- The outer skin of a prosthetic finger: it gives grip, keeps dust out of the middle joint and looks like a finger.
- Datum: the knuckle axis, with z along the finger and +x out of its back.
- It goes over a round tube of 6.9 mm radius with its axis at x 6.5. A keel, 7.6 mm wide, runs along the tube's palm side and reaches x -2.3. Round both lies a raised band, 0.45 mm high, from z 24 to 27.5. A bulkier gear case below z 20.5, of 7.3 mm radius up to z 15, must stay free on the palm side.
- The middle joint is at x -1, z 47.5. Beyond it comes a nylon tip, 39 mm long and 12.6 mm wide, which turns through about 98°.
- A weak spring opens the tip. At the straight end it has only 10 N mm to spare for bending this part.
- It must stay on through pinching and pulling, yet come off by hand at a clinic.
- Skin oils, sweat, wear. 200 a year.

The 10 N mm decides this part: a skin thick enough to wear well would hold the finger bent. I mould it in silicone of 15 Shore A and vary the wall. Cuff and fingertip are about 1.3 mm thick, but where the cuff is grooved only 0.75 mm is left at the back and flanks, and about 0.55 mm at the groove's two rounded corners toward the palm. Over the joint the wall is 0.6 mm and stands loose, so its back folds as the finger straightens. I estimate 4 N mm at the straight end, to be tested. As the finger closes, the back has to stretch by about 8 mm, a quarter of its thin length; that loads the drive, not the spring.

Cuff and tip are moulded 0.2 mm undersize all round, so they grip. A groove inside the cuff lies over the tube's band and keeps the cover from creeping off, and it still rolls off by hand. On the palm side the cuff is cut back to z 21.5, which frees the gear case.

It is moulded in a half-bent pose, with the tip at 44°. Two low ridges across the palm side of the joint, a nail and a seam line on each flank give it a finger's look. Small bulges cover the ends of the joint's pin.

CAD program (CadQuery, mm):

```python
"""Long cover. The barrel is the tube that it goes over, and the motor's axis is the tube's."""

import cadquery as cq
from math import cos, dist, radians, sin

TIP_BEND = {"long": 44, "short": 110, "thumb": 35}
MOTOR_X = 6.5
PIP_X = -1
PIP_Z = 47.5
TIP_ROWS = {
    "long": [(2, -1.8, 10.2, 6.2), (10, -1.8, 11.2, 6.3), (18, -1.2, 11, 6), (26, 0, 10.8, 5.5), (31, -0.2, 10, 5.3),
             (35.5, -0.4, 7.9, 4.6), (38.3, 1, 6, 3), (39.3, 2.7, 4.3, 1)],
    "short": [(2, -1.8, 8, 6.2), (10, -1.9, 8.3, 6.2), (16, -2.2, 7.9, 5.9), (21, -3, 6.8, 5.5),
              (24.6, -3.5, 5, 4.7), (27.2, -2.5, 2.6, 3), (28.2, -0.9, 0.7, 1)],
}
TIP_ROWS["thumb"] = [*TIP_ROWS["short"][:4], (25.5, -3.4, 4.9, 4.7), (28.3, -2.2, 2.8, 3), (29.3, -0.6, 1, 1)]
COVER_RIBS = {
    "long": [((-3.6, 10), (13.8, 10), 7.3), ((-3.4, 17), (13.7, 17), 7.2), ((-2.5, 26), (13.3, 26), 6.8), ((-3.1, 36), (13.4, 36), 6.9),
             ((-4.2, 43.5), (13.4, 46), 7.2), ((-4.9, 46.5), (11.8, 52), 7.4), ((-5.5, 48.6), (7, 56.8), 7.1)],
    "short": [((-2.5, 22), (13.3, 22), 6.8), ((-2.5, 29), (13.3, 30), 6.8), ((-2.9, 35), (13.4, 36), 6.9), ((-3.4, 39.6), (13.4, 45), 7),
              ((-3.9, 41.8), (11.9, 52), 7.2), ((-4.7, 43), (5, 56), 7.3), ((-6.1, 43.3), (-3, 55.3), 7.1), ((-7.8, 43), (-9.5, 53.4), 6.6)],
    "thumb": [((-2.5, 22), (13.3, 22), 6.8), ((-2.5, 30), (13.3, 30), 6.8), ((-3, 38), (13.4, 39), 6.9),
              ((-3.8, 43.5), (13.4, 46), 7.2), ((-4.3, 47), (11.6, 52), 7.4), ((-4.7, 49.6), (6.5, 56), 7)],
}
COVER_WALL, COVER_NOTCH, COVER_SECTIONS = 1.1, (2.5, 21.5), 38
KNEE_START, KNEE_WALL = 33, 0.6  # over the middle joint the cover is thin and loose, so that it folds
COVER_GRIP = 0.2  # cuff and end are moulded so much smaller all round
COVER_BAND, COVER_BAND_R, COVER_BAND_X = (24, 27.5), 7.35, -2.8  # a raised band on the barrel lies in a groove of the cuff
SEAM_AT, SEAM_WIDTH, SEAM_HEIGHT = 0.4, 0.7, 0.15
NAIL, NAIL_HEIGHT, NAIL_LEAN = (3.6, 4.6), 0.3, 30
TIP_RIDGE, KNEE_BULGE_R, KNEE_BULGE_Y = (28.3, 29.2), 4.5, 4.4  # on the long covers: a ridge behind the nail, and a bulge over each end of the middle pin
FOLDS, FOLD_RADII = {"long": [(-4.3, 40.5), (-4.9, 43.5)], "short": [(-3.5, 34), (-3.8, 37)], "thumb": [(-4, 40.5), (-4.5, 43.5)]}, (6.5, 0.9)


def polar(radius, angle):
    return radius * cos(radians(angle)), radius * sin(radians(angle))


def evenly(ribs, count):
    """Ribs at even steps on smooth curves through the given ones, without overshoot."""
    steps = [max(dist(a[:3], b[:3]), dist(a[3:6], b[3:6]), dist(a[6:9], b[6:9])) for a, b in zip(ribs, ribs[1:])]
    rates = [[(v - u) / h for u, v in zip(a, b)] for a, b, h in zip(ribs, ribs[1:], steps)]
    slopes = [rates[0], *([2 * p * q / (p + q) if p * q > 0 else 0 for p, q in zip(a, b)] for a, b in zip(rates, rates[1:])), rates[-1]]
    starts = [sum(steps[:k]) for k in range(len(steps) + 1)]
    for i in range(count):
        s = i * starts[-1] / (count - 1)
        k = max(j for j in range(len(steps)) if starts[j] <= s)
        t, h = (s - starts[k]) / steps[k], steps[k]
        yield [(1 + 2 * t) * (1 - t) ** 2 * a + t * (1 - t) ** 2 * h * p + t * t * (3 - 2 * t) * b + t * t * (t - 1) * h * q
               for a, b, p, q in zip(ribs[k], ribs[k + 1], slopes[k], slopes[k + 1])]


def skin(ribs, count=24, widest=0.5):
    """A smooth solid through ribs: palm point, back point, half width as a vector, fullness of palm and back (2 is an ellipse)."""
    sections = []
    for rib in evenly(ribs, count):
        palm, back, side = cq.Vector(*rib[:3]), cq.Vector(*rib[3:6]), cq.Vector(*rib[6:9])
        middle, points = palm + (back - palm) * widest, []
        for angle in range(180, 540, 15):
            u, v = polar(1, angle)
            reach, n = (back - middle, rib[10]) if u > 0 else (middle - palm, rib[9])
            points.append(middle + (reach * u + side * v) * (abs(u) ** n + abs(v) ** n) ** (-1 / n))
        slopes = [(points[(k + 1) % 24] - points[k - 1]) * 0.5 for k in range(25)]
        points.append(points[0])
        quarters = [cq.Edge.makeSpline(points[k:k + 7], tangents=[slopes[k], slopes[k + 6]], parameters=list(range(7)), scale=False)
                    for k in range(0, 24, 6)]
        sections.append(cq.Wire.assembleEdges(quarters))
    return cq.Solid.makeLoft(sections)


def grown(ribs, wall, closed=False):
    """The ribs of a surface one wall further out. At a closed end the last three also move along the loft."""
    out = []
    leans = [0] * (len(ribs) - 3) + ([20, 50, 80] if closed else [0, 0, 0])
    for rib, lean in zip(ribs, leans):
        palm, back, side = cq.Vector(*rib[:3]), cq.Vector(*rib[3:6]), cq.Vector(*rib[6:9])
        across, (wider, further) = (back - palm).normalized(), polar(wall, lean)
        ahead = across.cross(side).normalized() * further
        out.append((*(palm - across * wider + ahead).toTuple(), *(back + across * wider + ahead).toTuple(),
                    *(side + side.normalized() * wider).toTuple(), *rib[9:]))
    return out


def opened(ribs):
    """The same ribs with the first drawn back, so that a room cuts through its mouth."""
    first = list(ribs[0])
    first[2] -= 0.3
    first[5] -= 0.3
    return [first, *ribs[1:]]


def point(frame, *xyz):
    return (frame * cq.Location(cq.Vector(*xyz))).toTuple()[0]


def turned(angle):
    return cq.Location(cq.Vector(0, 0, 0), cq.Vector(0, 1, 0), angle)


def tip_in_barrel(size):
    return cq.Location(cq.Vector(PIP_X, 0, PIP_Z)) * turned(-TIP_BEND[size])


def tip_ribs(size, frame):
    return [(*point(frame, palm, 0, z), *point(frame, back, 0, z), 0, half, 0, 2.6, 2) for z, palm, back, half in TIP_ROWS[size]]


def digit_skin(ribs, count):
    return skin(ribs, count, widest=0.58)


def arch(workplane, radius, front):
    """A section that is round about the motor's axis and runs straight to x = front."""
    return (
        workplane.moveTo(MOTOR_X, -radius)
        .threePointArc((MOTOR_X + radius, 0), (MOTOR_X, radius))
        .lineTo(front, radius)
        .lineTo(front, -radius)
        .close()
    )


def cover_band(less=0.0):
    """The band round the barrel that keeps a cover on."""
    return (
        arch(cq.Workplane("XY", origin=(0, 0, COVER_BAND[0])), COVER_BAND_R - less, COVER_BAND_X + less)
        .extrude(COVER_BAND[1] - COVER_BAND[0])
        .edges("|Z and <X").fillet(5 - less)
        .faces(">Z").edges().chamfer(0.25)
    )


def cover_seam(ribs):
    """A blade through the cover, whose edges stand out as the seam on each flank."""
    sections = []
    for rib in list(evenly(ribs, COVER_SECTIONS))[:-3]:
        palm, back = cq.Vector(*rib[:3]), cq.Vector(*rib[3:6])
        plane = cq.Plane(palm + (back - palm) * SEAM_AT, back - palm, (back - palm).cross(cq.Vector(0, 1, 0)))
        sections.append(cq.Workplane(plane).rect(SEAM_WIDTH, 2 * (rib[7] + SEAM_HEIGHT)).val())
    return cq.Solid.makeLoft(sections)


def cover_forms(size):
    """The outside of a digit cover and the room in it."""
    sleeve = [(palm[0], 0, palm[1], back[0], 0, back[1], 0, half, 0, 3.4, 2) for palm, back, half in COVER_RIBS[size]]
    tip_frame = tip_in_barrel(size)
    tip = tip_ribs(size, tip_frame)[1:]
    knee = [rib for rib in sleeve if rib[2] > KNEE_START] + tip[:1]
    cuff = [rib for rib in sleeve if rib not in knee]
    inner = grown(cuff, -COVER_GRIP) + grown(knee, COVER_WALL - KNEE_WALL) + grown(tip[1:], -COVER_GRIP)
    outer = grown(sleeve + tip, COVER_WALL, closed=True)
    plain, (z, _, back, _) = digit_skin(outer, COVER_SECTIONS), TIP_ROWS[size][-3]

    nail_bed = cq.Plane(tip_frame * cq.Location(cq.Vector(back, 0, z - 2)) * turned(90 - NAIL_LEAN))
    outside = cq.Workplane(nail_bed).workplane(offset=-2).ellipse(NAIL[1], NAIL[0]).extrude(8)
    if size == "long":
        ridge = (
            cq.Workplane(cq.Plane(tip_frame))
            .workplane(offset=TIP_RIDGE[0])
            .center(10, 0)
            .rect(10, 20)
            .extrude(TIP_RIDGE[1] - TIP_RIDGE[0])
        )
        outside = outside.union(ridge)
    outside = (
        outside.intersect(plain.moved(cq.Location(nail_bed.zDir * NAIL_HEIGHT)))
        .union(plain)
        .union(cover_seam(outer))
    )
    for x, z in FOLDS[size]:
        outside = outside.union(cq.Solid.makeTorus(*FOLD_RADII, cq.Vector(x + FOLD_RADII[0], 0, z)))
    if size == "long":
        for y in (-KNEE_BULGE_Y, KNEE_BULGE_Y):
            outside = outside.union(cq.Workplane("XY", origin=(PIP_X, y, PIP_Z)).sphere(KNEE_BULGE_R))

    room = cq.Workplane(obj=digit_skin(opened(inner), COVER_SECTIONS)).union(cover_band(COVER_GRIP))
    return outside, room


def cover_notch():
    """Frees the palm side of the gear case under the long covers."""
    x, z = COVER_NOTCH
    return cq.Workplane("XY").box(20, 20, 20).edges("|Y").fillet(2).translate((x - 10, 0, z - 10))


size = "long"

# silicone of 15 Shore A, moulded undersize but bent as it sits
outside, room = cover_forms(size)
result = outside.cut(room)
if size == "long":
    result = result.cut(cover_notch())
```
